Stiffener for the uprights of a moving mast. Each upright is a steel channel with a 14 mm web. Rollers inside it and rollers on its back push opposite ways with 5.4 kN, 51 mm apart sideways, and so twist it with about 0.28 kN·m. We want that twist held under 0.3°. The stiffener goes on the back of the web, above and below the upper back roller. Datum: that roller's centre, and the web's back. The roller has a radius of 23.5. Below, the next roller's edge is at −876; above, screw heads begin at +849. Short of them, at +802.5 and 10 mm to one side of the roller's centreline, an M12 hole for the carriage's end stop is tapped through the web. The back runs inside a fixed channel 48 mm wide, centred on the roller, whose floor is 37 mm from the web's back. Dry indoor use. Four per truck, 1,200 a year.

An open channel is weak in torsion; a compact solid section is not. A 30 x 25 flat bar welded to the 14 mm web makes a block 39 deep and 30 wide. Its torsion constant is about 185,000 mm⁴, against about 130,000 for the whole bare channel. I estimate that this holds the twist under 0.3°, which is still to be tested.

The bar has 9 mm of air on each side in the fixed channel and 12 in front of its floor, so it still runs clear if the weld pulls it a little. The upright is less forgiving: welds on its back bow it, mostly sideways, and there the pads at the rollers' ends leave only 0.5 mm of play at each web. It is therefore straightened after welding.

It is S355, sawn 780 long with no holes. Set 35 mm from the roller's centre, that length fits both above and below, so one piece serves all four places. It also leaves 11 mm beside the roller for the weld at the bar's end. The upper bar ends at +815, though, and so covers the hole for the end stop, and its side weld runs over the hole's edge. That hole must be drilled and tapped after welding, from inside the upright and 6 mm on into the bar, or the weld may spoil its thread.

CAD program (build123d, mm):

```python
"""Rail bar. The origin is the middle of its lower end, 12.5 from the web's back; Z runs up the upright.
From the roller's centre, that end is at +35 for the upper bar and at -815 for the lower one."""

from functools import cache
from build123d import *

RAIL_BAR = (30, 25)
RAIL_BAR_L = 780


def outline(points, plane=Plane.XY):
    """A polygon; a third number rounds that corner."""
    area = sum(a[0] * b[1] - a[1] * b[0] for a, b in zip(points, points[1:] + points[:1]))
    points = points if area > 0 else points[::-1]
    with BuildSketch(plane) as sketch:
        Polygon(*[p[:2] for p in points], align=None)
        for x, y, r in [p for p in points if len(p) > 2 and p[2]]:
            fillet(sketch.vertices().sort_by_distance((x, y, 0))[0], r)
    return sketch.sketch


def pad(size, r=0, at=(0, 0), plane=Plane.XY):
    """A rectangle about a point, with round corners."""
    return outline([(at[0] + u * size[0] / 2, at[1] + v * size[1] / 2, r) for u, v in ((-1, -1), (1, -1), (1, 1), (-1, 1))], plane)


@cache
def make_rail_bar():
    with BuildPart() as p:
        extrude(pad(RAIL_BAR), RAIL_BAR_L)
    return p.part


result = make_rail_bar()
```
